- One of four series coils in a phase of a brushless motor; it turns its tooth into an electromagnet.
- Former: the insulated tooth, 8 mm wide and 28 mm high in section, corners R1.5. Along the tooth there is 6.2 mm of room, from 43.6 to 49.8 mm from the motor axis.
- Neighbours: identical coils on the teeth at ±30°. A 3 mm winding needle must still pass between finished coils, and enters through a 3.8 mm gap.
- Duty: 1.6 V rms at 600 Hz from a tooth flux of 0.20 mWb peak; 22 A rms, continuous.
- Cooling: motor fan; keep to 6 A/mm².
- Insulation class B, 130 °C.
- The wire must run on to the next coil without a joint.
- Quantity: 600,000 coils a year, twelve in each motor.

Voltage fixes the turns: 1.6 / (4.44 × 600 × 0.20 mWb) = 3. At 6 A/mm², 22 A needs at least 3.7 mm² of copper. A single wire of that size would be over 2 mm thick and too stiff for the needle, so each turn has six parallel strands of 0.9 mm enamelled copper. Together they have 3.8 mm² and run at 5.8 A/mm².

The coil is needle-wound in place, because the wire has to continue unbroken to the next coil. The needle lays two wires at a time. Three turns of two wires lie side by side and make a layer 6 mm wide, which fills the room along the tooth. Three such layers, one for each pass round the motor, build up 3 mm.

The finished coil measures 14 × 34 mm outside. About 9 mm stays open between neighbouring coils at their closest, ample for the needle. The slot is therefore far from full, which is the price of winding in place.

CAD program (FreeCAD, mm):

```python
"""Coil. One layer a pass, each three turns of two wires, round the two saddles of a tooth along x.

The saddles are the rounded insulators on the tooth's two ends. The origin is the middle of the coil;
the motor axis is parallel to z, at x = -46.7.
"""

import math

import FreeCAD as App
import Part
from FreeCAD import Vector

STACK = 21
STEM = 7
PLATE = 3.5
SADDLE_R = 1.5
LEDGE = 0.5  # the end insulators overhang the steel by this on each side of the tooth, and carry the wire clear of it
SADDLE_W = STEM + 2 * LEDGE
WIRE_D = 1.0
IN_HAND, PASSES, TURNS = 2, 3, 3
COIL_BUILD = PASSES * WIRE_D
LAYER_WIRES = TURNS * IN_HAND  # neighbouring wires merge into one solid

# Section of the winding, in XY
r = WIRE_D / 2
x_end = (LAYER_WIRES - 1) * WIRE_D / 2  # centre of the outermost wire
bottom = SADDLE_W / 2
top = bottom + COIL_BUILD
valley = top - WIRE_D / 3
half_crown = math.sqrt(r**2 - (valley - (top - r)) ** 2)
d = r * math.sqrt(0.5)

start = Vector(x_end, bottom, 0)
low_right = Vector(x_end + r, bottom + r, 0)
low_left = Vector(-x_end - r, bottom + r, 0)
last = Vector(-x_end, bottom, 0)

p = Vector(x_end + r, top - r, 0)
edges = [
    Part.Arc(start, Vector(x_end + d, bottom + r - d, 0), low_right).toShape(),
    Part.LineSegment(low_right, p).toShape(),
]
for i in range(LAYER_WIRES):
    x = x_end - i * WIRE_D
    if i < LAYER_WIRES - 1:
        q = Vector(x - half_crown, valley, 0)
        following = Vector(x - WIRE_D + half_crown, valley, 0)
    else:
        q = Vector(x - r, top - r, 0)
        following = low_left
    edges.append(Part.Arc(p, Vector(x, top, 0), q).toShape())
    edges.append(Part.LineSegment(q, following).toShape())
    p = following
edges.append(Part.Arc(low_left, Vector(-x_end - d, bottom + r - d, 0), last).toShape())
edges.append(Part.LineSegment(last, start).toShape())
section = Part.Face(Part.Wire(edges))

# Half the way round the saddles: a side, a corner, an end and a corner
y_bend = SADDLE_W / 2 - SADDLE_R
z_bend = STACK / 2 + PLATE - SADDLE_R
bend = Vector(0, y_bend, z_bend)
x_axis = Vector(1, 0, 0)

side = section.translated(Vector(0, 0, -z_bend)).extrude(Vector(0, 0, 2 * z_bend))
bend_section = section.translated(Vector(0, 0, z_bend))
corner = bend_section.revolve(bend, x_axis, 90)
end = bend_section.rotated(bend, x_axis, 90).extrude(Vector(0, -2 * y_bend, 0))
half = [side, corner, end, corner.mirror(Vector(0, 0, 0), Vector(0, 1, 0))]

other_half = [s.rotated(Vector(0, 0, 0), x_axis, 180) for s in half]
coil = side.multiFuse(half[1:] + other_half).removeSplitter()

result = coil
Part.show(result)
```
